By hand, a setter raises and lowers an iron bed, 40 kg with all that it carries, when the part type changes. Two pillars guide the bed; this screw only carries and moves it.

Heights count from the bed's underside, with the bed at mid-travel. The bed is 75 thick and has a 16 H7 hole right through, in which the screw turns. On top sits a setting collar, bored 16 and 22 high, fixed with a set screw. Below, a fixed bronze nut has an M16 x 2 thread from -70 to -40, and clearance under it down to the base at -155. The bed travels 15 up and 15 down, and the nut should hold with its whole thread everywhere.

Light oil, indoor air; 12 a year.

The bed hangs on this one piece, so it needs a shoulder to carry the bed, a journal through it and a thread below. I turn all three from C45, against the tailstock at both ends, and blacken it.

The shoulder is 28 across and 10 high. 40 kg is 390 N, and on the ring outside the hole, 415 mm², that is 0.9 MPa: easy to turn with a little oil.

The journal is 15.96 across and 97 long, so it ends flush with the collar's top.

With the bed at its highest, the nut's thread reaches down to -85. The screw goes on to -87, because its 1.5 mm end chamfer is lost: if it ended at -85 too, the nut would hold there with only 28.5 of its 30. Now the full thread runs to -85.5, and the nut holds with its whole thread everywhere. At the lowest place the end is still 53 above the base. A neck, 13 across and 4 long, lets the threading tool run out below the shoulder.

The part in CadQuery (millimetres):

```python
"""Lift screw."""

import cadquery as cq

BED_T = 75


def contour(*points):
    """Half the section of a turned piece, as diameters and heights."""
    return cq.Workplane("XZ").polyline([(d / 2, z) for d, z in points]).close()


top = BED_T + 22
screw = contour(
    (0, -87), (13, -87), (16, -85.5), (16, -14), (13, -14), (13, -10),
    (28, -10), (28, 0), (15.96, 0), (15.96, top - 0.5), (15, top), (0, top),
).revolve(360, (0, 0, 0), (0, 1, 0))  # M16 under the shoulder

result = screw
```
